The floor of a 7 kg laboratory balance; everything stands on it. Millimetres: z from the bench, x across, y to the rear.
- Weighing cell: four coplanar seats at (±31, −36) and (±31, 6), z = 28; M4 screws from below, heads 7 across.
- Overload: a 6 mm stem at (0, 46) lands at z = 14.8 with 20 N.
- Cell cover: M3 screws at (±65, −36), (±65, 45), z = 28. Its edge runs from y = −62.5 to 67, at z = 28, at the rear 38.5. Keep the electronics' air out of it. The cell's cable, 2.4 thick, leaves at the rear at x = −49.
- Motor bracket: M3 at (0, 84), (0, 108), z = 28.
- Circuit board: M3 at (±50, 136), (±50, 166), z = 33.4. Its power jack (x = −45, opening 11 wide) and serial socket (x = 25, opening 33 wide) look out over the rear rim, which is 1 lower there.
- Housing: rim 224 × 374 at z = 35; M4 screws from below at (±92, −141), (±78, 80), z = 50. The one at (78, 80) also earths the weighing chamber's steel floor plate to this part.
- Feet: M6 studs at (±76, −88), (±85, 133). Their 36 mm wheels, z = 3 to 12, are turned by hand and rise 5.
- 3,000 a year.

Some twenty mounting points at several heights, 3,000 times a year, point to a die casting. I use A380 with 3 mm walls, draft on every upright face, and powder coat against spills. The coat insulates, so the seat under the screw head at (78, 80), z = 46.5, must be masked: the chamber's floor plate is earthed there.

Apart from the feet and the stem's stop, each mounting point is a tapered boss, hollow from below, so no thick lump of metal forms. The M4 bosses have 9 mm hollows, which let the 7 mm screw heads in from underneath. The M3 bosses are tapped through a 5 mm roof. Only the four cell seats need to be truly coplanar, so they get 0.5 mm of stock and are milled together.

Four arches, open at the sides, give fingers room at the wheels. The front ones are 17 mm high, the wheel's top plus its 5 mm rise. The M6 threads are 12 mm long. A 5 mm boss stands under the stem at z = 14.8.

A cast wall, 2 to 2.5 mm thick at its top, follows the cover's edge 0.5 mm below it and steps up at the rear. It separates the two air spaces without touching the cover, but for a notch at x = −49, 4.4 mm wide and 4 mm deep, that lets the cell's cable through.

CAD program (FreeCAD, mm):

```python
"""Base."""

import FreeCAD as App
import Part
from FreeCAD import Vector
from math import acos, atan2, cos, degrees, pi, radians, sin, tan

WALL, SEAM = 3, 35
HALF_NOSE, HALF_WAIST, HALF_TAIL = 107, 112, 110
FRONT_Y, BACK_Y, BACK_BOW = -178, 189, 7
NOSE_R = 27
NOSE_Y, BOTTOM = FRONT_Y + NOSE_R, 6
CHEEK_STEP, CHEEK_INSET = 1, 2.5
LIP = 2  # the base's lip inside the housing
ARCHES = [(54, (-126, -51), 17), (60, (99, 168), 24)]  # inner x, span in y, top
FEET = [(s * x, y, top) for x, y, top in ((76, -88, 17), (85, 133, 24)) for s in (-1, 1)]
FOOT_THREAD = 12
CASE_SCREWS, CASE_Z = [(s * x, y) for x, y in ((92, -141), (78, 80)) for s in (-1, 1)], 50
JACK_X, SERIAL_X, LOCK_X = -45, 25, 85  # rear ports
PORTS = [(JACK_X, 11, 12), (SERIAL_X, 33, 14), (LOCK_X, 7.1, 3)]  # x, width, height: 5.5 x 2.1 barrel jack, DE-9 socket, 3 x 7 lock slot
PCB = 1.6
PAN_Y = 46
BEAM_Z = (28, 36)
CELL_SCREWS = [(x, y) for x in (-31, 31) for y in (-36, 6)]
STEM_END = 16
OVERLOAD = 1.2
COVER_T = 1.5
COVER_HALF = 56
COVER_Y = (-62.5, 67)
COVER_GAP = 0.5
COVER_SCREWS = [(x, y) for x in (-65, 65) for y in (-36, 45)]
FENCE_T, FENCE_TOP, WEIR_TOP, CABLE_X = 2, BEAM_Z[0] - COVER_GAP, 38, -49  # the base's wall round the cell, its higher rear side, and the cable's notch in that
BRACKET_SCREWS = [(0, 84), (0, 108)]
BOARD_Z = SEAM - PCB
BOARD_SCREWS = [(x, y) for x in (-50, 50) for y in (136, 166)]
STOCK = 0.5  # left on seats that are milled
SIDES = (-1, 1)


def drawn(inset, z0, z1, slant=1):
    """The plan at z0, drawn up or down to z1; it narrows on the way by slant degrees of draft."""
    draft = abs(z1 - z0) * tan(radians(slant))
    return Part.makeLoft([plan(inset, z0), plan(inset, z1, draft)], True, True)


def panel(x, y, z, r=0):
    """A rectangular wire at height z, with corners of radius r."""
    (x0, x1), (y0, y1) = x, y
    if not r:
        return Part.makePolygon([Vector(u, v, z) for u, v in ((x0, y0), (x1, y0), (x1, y1), (x0, y1), (x0, y0))])
    corners = ((x1 - r, y0 + r, 270), (x1 - r, y1 - r, 0), (x0 + r, y1 - r, 90), (x0 + r, y0 + r, 180))
    arcs = [Part.makeCircle(r, Vector(u, v, z), Vector(0, 0, 1), a, a + 90) for u, v, a in corners]
    edges = []
    for arc, following in zip(arcs, arcs[1:] + arcs[:1]):
        edges += [arc, Part.makeLine(arc.Vertexes[-1].Point, following.Vertexes[0].Point)]
    return Part.Wire(edges)


def block(x, y, z, slant=1, r=0):
    """A block from z[0] to z[1] that narrows on the way by slant degrees of draft."""
    (x0, x1), (y0, y1), (z0, z1) = sorted(x), sorted(y), z
    draft = abs(z1 - z0) * tan(radians(slant))
    start = panel((x0, x1), (y0, y1), z0, r)
    end = panel((x0 + draft, x1 - draft), (y0 + draft, y1 - draft), z1, r - draft if r else 0)
    return Part.makeLoft([start, end], True, True)


def boss(x, y, d, z0, z1, slant=1):
    """A round boss or core pin, d across at z0, that narrows toward z1."""
    height, foot, way = abs(z1 - z0), Vector(x, y, z0), Vector(0, 0, z1 - z0)
    if slant:
        return Part.makeCone(d / 2, d / 2 - height * tan(radians(slant)), height, foot, way)
    return Part.makeCylinder(d / 2, height, foot, way)


def across(inset, half):
    """The base's side profile (y, z), drawn out along x to both sides."""
    chin, floor = SEAM - BOTTOM, BOTTOM + inset
    bend, rise = 30, atan2(16, 40)  # the floor bends up toward the back
    bend_y = BACK_Y - 25 - bend * tan(rise / 2)

    def at(y, z):
        return Vector(-half, y, z)

    def on_bend(angle):
        return at(bend_y + bend * sin(angle), floor + bend - bend * cos(angle))

    front, chin_end = at(FRONT_Y + inset, SEAM), at(FRONT_Y + chin, floor)
    chin_middle = at(FRONT_Y + chin - (chin - inset) * cos(pi / 4), SEAM - (chin - inset) * sin(pi / 4))
    back_low, back_high = at(BACK_Y + 15, floor + 16), at(BACK_Y + 15, SEAM)
    profile = Part.Wire([
        Part.Arc(front, chin_middle, chin_end).toShape(),
        Part.makeLine(chin_end, on_bend(0)),
        Part.Arc(on_bend(0), on_bend(rise / 2), on_bend(rise)).toShape(),
        Part.makeLine(on_bend(rise), back_low),
        Part.makeLine(back_low, back_high),
        Part.makeLine(back_high, front),
    ])
    return Part.Face(profile).extrude(Vector(2 * half, 0, 0))


def plan(inset, z, draft=0):
    """The enclosure at its seam, barrel-sided, as a wire at height z; draft moves its sides inward."""
    nose, waist, tail = Vector(HALF_NOSE - inset, FRONT_Y - 5, 0), Vector(HALF_WAIST - inset, 0, 0), Vector(HALF_TAIL - inset, BACK_Y - inset, 0)
    side = Part.Arc(nose, waist, tail).toShape().Curve
    back = Part.Arc(tail, Vector(0, tail.y + BACK_BOW, 0), Vector(-tail.x, tail.y, 0)).toShape().Curve
    s, b, r = side.Center, back.Center, 8 - inset

    # the rear corner's round touches the side at angle a1 and the back at angle a2
    to_side, to_back, way = side.Radius - r, back.Radius - r, b - s
    a0 = atan2(nose.y - s.y, nose.x - s.x)
    a1 = atan2(way.y, way.x) + acos((way.Length**2 + to_side**2 - to_back**2) / (2 * way.Length * to_side))
    c = s + Vector(to_side * cos(a1), to_side * sin(a1), 0)
    a2 = atan2(c.y - b.y, c.x - b.x)

    edges = []
    for x, y, radius, start, end in (
        (s.x, s.y, side.Radius, a0, a1),
        (c.x, c.y, r, a1, a2),
        (0, b.y, back.Radius, a2, pi - a2),
        (-c.x, c.y, r, pi - a2, pi - a1),
        (-s.x, s.y, side.Radius, pi - a1, pi - a0),
    ):
        edges.append(Part.makeCircle(radius - draft, Vector(x, y, z), Vector(0, 0, 1), degrees(start), degrees(end)))
    edges.append(Part.makeLine(edges[-1].Vertexes[-1].Point, edges[0].Vertexes[0].Point))
    return Part.Wire(edges)


def softened(solid, r):
    """Rounds the edges between the solid's upright walls and its profile."""
    walls = []
    for f in solid.Faces:
        u0, u1, v0, v1 = f.ParameterRange
        if 0.005 < abs(f.normalAt((u0 + u1) / 2, (v0 + v1) / 2).z) < 0.06:
            walls.append(f)
    edges = [e for f in walls for e in f.Edges]
    return solid.makeFillet(r, [e for e in edges if sum(e.isSame(o) for o in edges) == 1 and abs(e.CenterOfMass.z - SEAM) > 0.01])


def seams(solid, *parts):
    """The solid's edges where faces of the parts cross, so that they lie on no edge of the parts."""
    old = Part.makeCompound([e for part in parts for e in part.Edges])
    return [e for e in solid.Edges if Part.Vertex(e.valueAt((e.FirstParameter + e.LastParameter) / 2)).distToShape(old)[0] > 0.001]


def base_form(t):
    """The base as a solid, t inside its outer skin, with the four arches that give room to the feet."""
    forms = []
    for step, inset, round_off in [(t, t, 4)] if t else [(0, CHEEK_INSET, 2.5), (CHEEK_STEP, 0, 2)]:
        forms.append(softened(drawn(step, SEAM, 0, 2).common(across(inset, 120)).Solids[0], round_off))
    form = forms[0] if t else forms[0].fuse(forms[1]).removeSplitter()
    for x, (y0, y1), top in ARCHES:
        for s in SIDES:
            arch = block((s * (x - t - 3), s * 130), (y0 - t - 2, y1 + t + 2), (0, top + t), 14, 8 + t)
            arch = arch.makeFillet(2 + t, [e for e in arch.Edges if e.CenterOfMass.z > top + t - 0.01])
            opened = form.cut(arch)
            if t == WALL:
                opened = opened.makeFillet(1, seams(opened, form, arch))
            form = opened
    return form


def lip_room(play):
    """The lips that stand on the base's two sides, and what lies between them."""
    z = (SEAM, SEAM + LIP + play)
    return drawn(WALL / 2 + 0.1 - play, *z, 2).common(block((-120, 120), (NOSE_Y - play, BACK_Y - 20 + play), z, 2))


def port_sills():
    """The base's rim dips under the two sockets."""
    return [block((x - width / 2, x + width / 2), (BACK_Y - 6, BACK_Y + 12), (SEAM + 1, SEAM - 1), 5) for x, width, _ in PORTS[:2]]


TOWERS = [(CASE_SCREWS, CASE_Z, 9, 3.5, 4.5), (CELL_SCREWS, BEAM_Z[0], 9, 3.5, 4.5),  # places, top, hollow, roof, hole
          (COVER_SCREWS + BRACKET_SCREWS, BEAM_Z[0], 5, 5, 3), (BOARD_SCREWS, BOARD_Z, 5, 5, 3)]


def cell_fence():
    """With the cell's cover, this wall shuts the cell off from the air of the electronics. Its rear side is higher, and has a notch for the cable."""
    x, (y0, y1), weir, rise = COVER_SCREWS[-1][0] + FENCE_T / 2, COVER_Y, COVER_HALF - COVER_T - 2 * COVER_GAP, (WEIR_TOP, BOTTOM)
    fence = block((-x, x), COVER_Y, rise, -1.5, 2 * FENCE_T)
    fence = fence.cut(block((FENCE_T - x, x - FENCE_T), (y0 + FENCE_T, y1 - FENCE_T), rise, 1.5, FENCE_T))
    fence = fence.cut(block((-x - 5, x + 5), (y0 - 5, y1 + 5), (FENCE_TOP, WEIR_TOP)).cut(block((-weir, weir), (y1 - 5, y1 + 5), rise, -2)))
    return fence.cut(block((CABLE_X - 2.2, CABLE_X + 2.2), (y1 - 5, y1 + 5), (WEIR_TOP, WEIR_TOP - 4), 5))


machined = True

fence = cell_fence()
form = base_form(WALL)
room = form.cut(fence)
room = room.makeFillet(1, [e for e in seams(room, form, fence) if e.CenterOfMass.z < FENCE_TOP])

weir = fence.common(Part.makeBox(200, 200, 10, Vector(-100, -100, SEAM)))
base = base_form(0).fuse(weir.Solids)
base = base.cut([room, *port_sills()]).removeSplitter()
base = base.fuse(lip_room(0).cut(drawn(WALL, SEAM, SEAM + LIP, -2)).Solids).removeSplitter()
base = base.fuse([boss(x, y, hollow + 4.5, top, BOTTOM + 1, -2) for places, top, hollow, _, _ in TOWERS for x, y in places])
base = base.fuse([boss(0, PAN_Y, 5, STEM_END - OVERLOAD, BOTTOM + 1, -2), *[boss(x, y, 12, top + 1, top + FOOT_THREAD, 2) for x, y, top in FEET]]).removeSplitter()
roots = {BOTTOM + WALL, *[top + WALL for _, _, top in FEET]}
base = base.makeFillet(1, [e for e in base.Edges if len(e.Vertexes) == 1 and round(e.CenterOfMass.z, 2) in roots])
base = base.cut([boss(x, y, hollow, top - roof, 0, -2) for places, top, hollow, roof, _ in TOWERS for x, y in places])
if machined:
    base = base.cut([boss(x, y, hole, top, top - roof, 0) for places, top, _, roof, hole in TOWERS for x, y in places])
    base = base.cut([boss(x, y, 6, top, top + FOOT_THREAD, 0) for x, y, top in FEET])
else:
    base = base.fuse([boss(x, y, 13.5, BEAM_Z[0], BEAM_Z[0] + STOCK, 2) for x, y in CELL_SCREWS]).removeSplitter()
    base = base.cut([boss(x, y, 4.6, top, top + FOOT_THREAD, 2) for x, y, top in FEET])

result = base
Part.show(result)
```
